This is the foot of a bolt-on tow latch for a transport robot, 2,000 a year. Everything in the latch stands on it.

Datum is the tow pin's axis on the deck's surface, rearward positive. The deck offers M8 threads at (±70, −150) and (±104, −16), and ends at +32. A connector with a nut 22 mm across its corners stands up at (−50, −120), and the latch must lift off over it. The latch's hood has its inner faces at x ±128.5 and −162.5. Two posts stand at (±62, −14), each clamped by an M6 screw that reaches 7 mm into the base. A hardwearing seat for the pin, with a 25 mm spigot, sits on the datum axis.

The cage pulls with up to 1 kN, 26 mm above the deck.

I make it a flat plate of 8 mm S235. Two things ask for that thickness: the M6 post screws use 7 mm of thread, and the pin's seat needs a long enough bore to be pressed into. The pull itself is mild, 26 N m at the deck.

Laser cutting gives the outline, 256.4 mm wide and 194 long. It leaves 0.3 mm to the hood's sides and 0.5 to its front, and ends flush with the deck.

Four 9 mm holes take the M8 bolts. The seat's hole is reamed to 25 mm, because it places the pin, and the two post holes are tapped M6. A 26 mm hole clears the connector's nut, so the whole latch lifts straight off.

The part in CadQuery (millimetres):

```python
"""Tow base. y is measured from the robot's middle, so the tow pin's axis lies at y = 350; z = 0 is the deck's surface."""

import cadquery as cq

DECK_Y = 382
HOOD_X = 130
HOOD_FRONT = 186
HOOD_T = 1.5
TOW_T, TOW_REAR, PIN_Y = 8, DECK_Y, 350
TOW_BOLTS = [(side * x, y) for side in (1, -1) for x, y in ((70, 200), (104, 334))]
TOW_POSTS = [(side * 62, 336) for side in (1, -1)]
TOW_WAY = (-50, 230)
CLEAR = {3: 3.4, 4: 4.5, 5: 5.5, 6: 6.6, 8: 9}

TOW_X = HOOD_X - HOOD_T
TOW_FRONT = HOOD_FRONT + HOOD_T + 0.5


def make_tow_base():
    return (
        cq.Workplane("XY", origin=(0, 0, TOW_T))
        .moveTo(0, (TOW_FRONT + TOW_REAR) / 2)
        .rect(2 * (TOW_X - 0.3), TOW_REAR - TOW_FRONT)
        .extrude(-TOW_T)
        .edges("|Z and <Y").fillet(3)
        .edges("|Z and >Y").fillet(12)
        .pushPoints(TOW_BOLTS).hole(CLEAR[8])
        .pushPoints(TOW_POSTS).hole(6)
        .pushPoints([(0, PIN_Y)]).hole(25)
        .pushPoints([TOW_WAY]).hole(26)  # lifts off over the deck's socket
    )


result = make_tow_base()
```
